- Takes the drive from a small servo's motor: 6.3 mN m at stall, 19,000 rpm free.
- Datum: motor axis, z from the servo's base; mm.
- The shaft is 1.0 across and ends at z 21.1. Between z 19.0 and 19.8 it carries a straight knurl, 1.04 over the crests.
- The motor's front boss ends at z 18.7.
- It drives a 62-tooth wheel, module 0.2, 20 degrees, shift −0.4, at 7.2 centres, z 20.1 to 20.9; ratio 6.2.
- A fixed hood surrounds it: bore 3.0, roof at z 21.3.
- The motor is pushed upward into mesh.
- Must not slip or come off; greased; 30,000 a year.

A ratio of 6.2 gives ten teeth of module 0.2. Their root circle is only 1.62 mm, which leaves 0.31 mm of steel round the shaft. A press fit there could split the pinion.

I therefore separate grip from guidance. A plain hub, 0.8 mm long and 2.62 mm across, sits over the knurl and takes all the interference through a wall of about 0.8 mm. The toothed length fits the plain shaft and is only centred by it. The knurl has to pass on 6.3 / 0.5 = 12.6 N at its radius, over the 0.5 mm of hub that the lead-in leaves.

The steel is 42CrMo4, hardened to about 40 HRC: hard enough for these light tooth loads, yet soft enough for the knurl to bite. Metal injection moulding forms hub, teeth and bore together, and the bore is then sized.

The teeth reach past the wheel on both sides. Their upper tips are chamfered, as that end enters mesh first.

CAD program (FreeCAD, mm):

```python
"""Motor pinion."""

import math
import FreeCAD as App
import Part
from FreeCAD import Vector

LEAD_IN = 0.3
FIT = 0.1
PRESSURE_ANGLE, ADDENDUM, ROOT_ROUND, BACKLASH, TOOTH_LEAD = 20, 0.9, 0.35, 0.01, 0.15
MOTOR_DEDENDUM = 1.35
module, teeth, shift, z0, z1 = 0.2, 10, 0.4, 19.8, 21.1  # z0 and z1 are the heights of the faces
MOTOR_SHAFT = 1.0
MOTOR_PINION_BORE = MOTOR_SHAFT
MOTOR_HUB_Z = 19.0

tip_d = module * (teeth + 2 * (ADDENDUM + shift))
root_d = module * (teeth - 2 * (MOTOR_DEDENDUM - shift))


def seat(d, mouth, floor, lead=LEAD_IN):
    """The room of a round seat or bore with a lead-in at its mouth."""
    cone = Part.makeCone(d / 2 + lead, d / 2, lead, Vector(0, 0, mouth))
    room = Part.makeCylinder(d / 2, floor - mouth - lead, Vector(0, 0, mouth + lead))
    return room.fuse(cone)


def half_tooth(r):
    """Half the angle, in radians, that an involute tooth takes at radius r."""
    a = math.radians(PRESSURE_ANGLE)
    base = module * teeth / 2 * math.cos(a)
    b = math.acos(min(base / r, 1))
    thick = module * (math.pi / 2 + 2 * shift * math.tan(a)) - BACKLASH
    return thick / (module * teeth) + math.tan(a) - a - math.tan(b) + b


def polar(r, a):
    return Vector(r * math.cos(a), r * math.sin(a), z0)


def tooth_plan():
    """An involute spur gear with rounded roots and one tooth on +X, on its lower face."""
    root, tip, pitch, m = root_d / 2, tip_d / 2, 2 * math.pi / teeth, module
    foot = root + ROOT_ROUND * m
    flank = [(r, half_tooth(r)) for r in (foot + (tip - foot) * f for f in (0, 0.15, 0.35, 0.65, 1))]
    blend = (root + ROOT_ROUND * m / 4, flank[0][1] + ROOT_ROUND * m / 3 / root)
    floor = (root, flank[0][1] + ROOT_ROUND * m * 0.85 / root)
    edges = []
    for k in range(teeth):
        sides, arcs = [], []
        for side in (-1, 1):
            place = [polar(r, k * pitch + side * a) for r, a in (floor, blend, *flank)]
            curve = Part.BSplineCurve()
            curve.interpolate(place[2:])
            sides.append((Part.Arc(*place[:3]).toShape(), curve.toShape()))
        for r, a, middle in ((tip, flank[-1][1], k * pitch), (root, pitch / 2 - floor[1], (k + 0.5) * pitch)):
            arcs.append(Part.Arc(*(polar(r, middle + side * a) for side in (-1, 0, 1))).toShape())
        # round the tooth: up one flank, over the tip, down the other flank and along the root
        edges += [sides[0][0], sides[0][1], arcs[0], sides[1][1], sides[1][0], arcs[1]]
    return Part.Face(Part.Wire(edges))


height = z1 - z0
toothed = tooth_plan().extrude(Vector(0, 0, height))

# A 45 degree cone chamfers the upper end, which slides into mesh; its seam lies between two teeth.
inner = tip_d / 2 - TOOTH_LEAD
envelope = Part.makeCone(inner + height, inner, height, Vector(0, 0, z0))
envelope = envelope.rotated(Vector(0, 0, 0), Vector(0, 0, 1), 180 / teeth)
toothed = toothed.common(envelope)

hub = Part.makeCylinder((tip_d + FIT) / 2, z0 - MOTOR_HUB_Z, Vector(0, 0, MOTOR_HUB_Z))

result = toothed.fuse(hub).removeSplitter().cut(seat(MOTOR_PINION_BORE, MOTOR_HUB_Z, z1))
Part.show(result)
```
